- Bottom cutting edge of a clamshell shell. It meets the opposite edge when the grab shuts.
- Measured from the shell's pivot, closed: the meeting plane is 155 mm in front, and the edge lies about 324 mm down.
- It continues a 5 mm curved back that ends 55 mm in front of the pivot and 301 mm below it.
- Side cutters stand at both ends, 320 mm apart inside. They reach 50 mm back from the meeting plane; behind them the 5 mm shell sides go on, flush inside.
- Closing force: 4.8 kN, at worst on a stone that pries the edge up or down.
- The two edges may meet up to 1.4 mm apart in height, and should still close on each other.
- Sand, gravel and broken stone.
- 800 a year.

The lip wears fastest of all, so it is 450 HB plate, 10 mm thick. It fills the 320 mm between the cutters and reaches 101 mm from back to edge. If a stone pries squarely at the edge, 4.8 kN x 101 mm = 485 N m. Spread over the width that is 91 MPa. A stone near one corner loads it harder, but there the side cutter holds its end. The back can't hold the lip alone: in its 5 mm the same moment makes 364 MPa, and its S355 yields at 355. So the lip's ends are welded to cutters and shell sides, and it carries across to them as a beam. With the stone in the middle that is 4.8 kN x 320 mm / 4 = 384 N m, or 228 MPa on a section of 101 x 10 mm, far below the wear plate's yield of some 1100 MPa.

A 25 degree bevel on the upper, inner face sharpens it, and the underside stays flat to slide through the cut. The edge isn't brought to a point: a 4 mm land remains. With 1.4 mm of difference in height, the two lands still overlap by more than 2 mm.

It is laser-cut as a rectangle, then bevelled on the mill, and welded with preheat because of its hardness.

The part in FreeCAD (millimetres):

```python
"""Lip, drawn flat: origin at the middle of the cutting edge, on the underside; x toward the back, z toward the shell's inside.
In the closed shell it rises 12 degrees from the edge to the back."""

import math
import FreeCAD as App
import Part
from FreeCAD import Vector


def polar(r, angle, about=(0, 0)):
    return about[0] + r * math.cos(math.radians(angle)), about[1] + r * math.sin(math.radians(angle))


PIVOT_X = 155
SHELL_INSIDE = 320  # between the side cutters
BACK_T = 5
LIP_T = 10
TOP_FRONT = (86, 0)
TOP_SLOPE = 30
TOP_W = 80
BACK_LEAN, BACK_FLAT, BACK_R, BACK_ARC = 14, 50, 300, 58
LIP_SLOPE, LIP_PROUD = 12, 2
LIP_LAND = 4
EDGE_BEVEL = 25
TOP_REAR = polar(TOP_W, -TOP_SLOPE, TOP_FRONT)
BACK_KNEE = polar(BACK_FLAT, -90 - BACK_LEAN, TOP_REAR)
BACK_CENTRE = polar(BACK_R, 180 - BACK_LEAN, BACK_KNEE)
BACK_END = polar(BACK_R, -BACK_LEAN - BACK_ARC, BACK_CENTRE)
LIP_GAP = polar(BACK_T, 90 - BACK_LEAN - BACK_ARC - LIP_SLOPE)[1]  # the seam opens outward
LIP_HEEL = polar(LIP_PROUD, LIP_SLOPE - 90, polar(LIP_GAP, 180 + LIP_SLOPE, BACK_END))
LIP_W = (LIP_HEEL[0] + PIVOT_X - polar(LIP_LAND, LIP_SLOPE)[1]) / math.cos(math.radians(LIP_SLOPE))

bevel_run = (LIP_T - LIP_LAND) / math.tan(math.radians(EDGE_BEVEL))
profile = [(0, 0), (LIP_W, 0), (LIP_W, LIP_T), (bevel_run, LIP_T), (0, LIP_LAND), (0, 0)]
wire = Part.makePolygon([Vector(x, -SHELL_INSIDE / 2, z) for x, z in profile])
lip = Part.Face(wire).extrude(Vector(0, SHELL_INSIDE, 0))

result = lip
Part.show(result)
```
